The last gear in a small robot's gear case passes its torque to the wheel shaft through a spring clutch that lets go in a jam. Datum: the gear's axis, heights from its underside, mm.

- Driven by an acetal pinion: 16 teeth, module 0.6, 20°, axis 11.4 away, height 0 to 5.2. Reduction 1.375.
- Shaft: 2.5 diameter up to height 1, then the clutch, which is fixed to it.
- Clutch: from height 1 to 4.8; two opposite round shoes, R1.5, centred 3.4 from the axis. They must rest unstrained, and spring inward by about 0.3 to slip.
- Below: a ring-shaped seat at -0.2, 6.2 to 9 across.
- Above: another wheel passes at height 5.2, reaching within 3.6 of the axis.
- 280 rpm; slips at up to 23 mN m; 200,000 a year.

To save height, the clutch sits inside the gear. A 16-tooth pinion and a ratio of 1.375 call for 22 teeth, and their root circle of 11.7 mm leaves room for a drum of 9.2 mm.

Eight round notches, 0.3 mm deep, take the shoes, so the clutch finds a new seat every 45°. At a notch, 0.9 mm of wall remains under the teeth. A 1 mm web closes the bottom and runs on the shaft in a 2.7 mm hole. Gear and shaft turn together except in a jam, so that short bearing hardly wears.

The gear is 4.8 mm high, which leaves 0.4 mm under the wheel above. At 23 mN m the teeth carry 23 / 6.6 = 3.5 N.

Moulded PA6 runs well against the acetal pinion and shoes. Teeth and drum are formed in the same mould half, which keeps them concentric.

CAD program (build123d, mm):

```python
"""Output gear. Its axis is z, and its underside, from which the brief counts heights, lies at z = 26."""

import math
from build123d import *

DRAFT = 1.0
FINE_DRAFT = 0.5  # posts, ribs and bores
RUN_D = 2.2
STEP = 0.5  # the shaft is so much thicker where this gear runs on it; the clutch is pressed up to that shoulder
MODULE, BACKLASH = 0.6, 0.08
OUTPUT_WHEEL = 22
GEAR_Z = 26
GEAR_STEP_Z = 30.8
CLUTCH_R = 4.6
CLUTCH_Z = GEAR_Z + 1
SHOE_R, SHOE_DEPTH, CLUTCH_NOTCHES = 1.5, 0.3, 8
SHOE_AT = CLUTCH_R + SHOE_DEPTH - SHOE_R
CUT = Mode.SUBTRACT


def drafted(outline, start, end, draft=DRAFT, mode=Mode.ADD):
    """Extrudes an outline from one height to another; it narrows toward the end by the draft."""
    solids, neutral = [], Plane((0, 0, start), z_dir=(0, 0, end - start))
    for face in outline.faces():
        solid = Solid.extrude(face.moved(Location((0, 0, start))), (0, 0, end - start))
        walls = [wall for wall in solid.faces() if abs(wall.normal_at().Z) < 0.5]
        solids.append(solid.draft(walls, neutral, draft) if draft else solid)
    return add(solids, mode=mode)


def posts(spots, d, wide, narrow, draft=FINE_DRAFT, mode=Mode.ADD):
    """Round posts or holes: d across at the height `narrow`, and wider by the draft at the height `wide`."""
    length = abs(narrow - wide)
    planes = [Plane((x, y, wide), x_dir=(1, 0, 0), z_dir=(0, 0, narrow - wide)) for x, y in spots]
    if not draft:
        return add([Solid.make_cylinder(d / 2, length, plane) for plane in planes], mode=mode)
    return add([Solid.make_cone(d / 2 + length * math.tan(math.radians(draft)), d / 2, length, plane) for plane in planes], mode=mode)


def polar(radius, angle):
    return radius * math.cos(math.radians(angle)), radius * math.sin(math.radians(angle))


def gear_outline(teeth, module):
    """Involute teeth of 20 degrees, thinned by the backlash; one tooth points along +x."""
    pitch = module * teeth / 2
    base, tip, root = pitch * math.cos(math.radians(20)), pitch + module, pitch - 1.25 * module

    def involute(r):
        angle = math.acos(min(1, base / r))
        return math.degrees(math.tan(angle) - angle)

    def half(r):
        return math.degrees((math.pi * module / 2 - BACKLASH) / 2 / pitch) + involute(pitch) - involute(r)

    flank = [base, base + (tip - base) * 0.45, tip]
    with BuildLine(mode=Mode.PRIVATE) as tooth:
        for side in (-1, 1):
            Line(polar(root, side * half(base)), polar(base, side * half(base)))
            ThreePointArc(*[polar(r, side * half(r)) for r in flank])
        ThreePointArc(*[polar(tip, side * half(tip)) for side in (-1, 0, 1)])
        ThreePointArc(polar(root, half(base)), polar(root, 180 / teeth), polar(root, 360 / teeth - half(base)))
    return Face(Wire([edge.rotate(Axis.Z, 360 * k / teeth) for k in range(teeth) for edge in tooth.edges()]))


with BuildPart() as gear:
    drafted(gear_outline(OUTPUT_WHEEL, MODULE), GEAR_Z, GEAR_STEP_Z, 0)
    with BuildSketch(Plane.XY.offset(CLUTCH_Z)):  # the clutch's notched drum
        Circle(CLUTCH_R)
        with PolarLocations(SHOE_AT, CLUTCH_NOTCHES):
            Circle(SHOE_R + 0.02)
    extrude(amount=GEAR_STEP_Z - CLUTCH_Z, mode=CUT)
    posts([(0, 0)], RUN_D + STEP, GEAR_Z, CLUTCH_Z, 0, CUT)

result = gear.part
```
